Six of these go in each leg-training machine, so 120 a year. The part sits between the two side plates of a joint drive, holds the lower end of a driver board, and, in four of the six, guides the rear of a 10 mm steel rod that carries a leg cuff.

Work from the rod's height, midway between the plates. The plates are 36 mm apart. Each has countersunk M4 holes 9 mm above and below the datum, on a vertical line 7 mm in front of the board's mounting plane. The rod runs fore and aft, 11 mm to one side; on the opposite leg it is 11 mm to the other side, and we want one part for both. The board's M3 screw enters from behind, 10 mm above the datum, on the middle line.

The rod slides when the cuff is adjusted. A leg pulling on the cuff presses the rod sideways with about 130 N.

A small milled block of 6061-T6 does all three jobs. It is 36 mm wide to fill the gap between the plates, 14 mm deep so that the plate screws enter at mid-depth, and 26 mm high.

Two 10.2 mm holes run through from front to back, 11 mm either side of the middle. At most one holds a rod, but with both the same block fits either leg. The 0.2 mm of play lets the rod slide. Over the 14 mm depth, 130 N gives 130 / (10 x 14) = 0.9 MPa, so the bore needs no bush.

Each side has two M4 threads, 9.5 mm deep and 18 mm apart. They pass above and below the rod holes with 1.9 mm of metal between, which is why the rod sits at mid-height.

The board's M3 thread runs through the depth on the middle line, between the ends of the upper M4 holes.

The part in OpenSCAD (millimetres):

```openscad
// Board block. Carries the driver's lower end, and the cuff rod on either side.

$fn = 96;

PITCH = 0.7;  // M4, ISO 261
TAP_DRILL = 3.3;
DRUM_HALF = 18;
ROD_D = 10;
ROD_X = -11;
ROD_Z = 83;
DRIVER_Z = 136;
DRIVER_SCREWS = [[-10, 39], [10, 39], [0, -43]];
BOARD_BLOCK_D = 14;
BLOCK_H = 26;
BLOCK_SCREW_Z = 9;
eps = 0.01;

// A hole along z, from the face at z = 0.
module bore(d, depth) {
    translate([0, 0, -eps])
        cylinder(d = d, h = depth + eps);
}

// A blind thread, drilled three pitches deeper.
module tapped(d, depth) {
    bore(d, depth);
    bore(TAP_DRILL, depth + 3 * PITCH);
}

// A hole through the block, front to back.
module through(x, z, d) {
    translate([x, 0, z])
        rotate([90, 0, 0])
            cylinder(d = d, h = BOARD_BLOCK_D + 2 * eps, center = true);
}

difference() {
    cube([2 * DRUM_HALF, BOARD_BLOCK_D, BLOCK_H], center = true);

    for (s = [1, -1])
        through(s * ROD_X, 0, ROD_D + 0.2);

    through(0, DRIVER_Z + DRIVER_SCREWS[2][1] - ROD_Z, 3);

    for (s = [1, -1], z = [-BLOCK_SCREW_Z, BLOCK_SCREW_Z])
        translate([s * DRUM_HALF, 0, z])
            rotate([0, -s * 90, 0])
                tapped(4, 9.5);
}
```
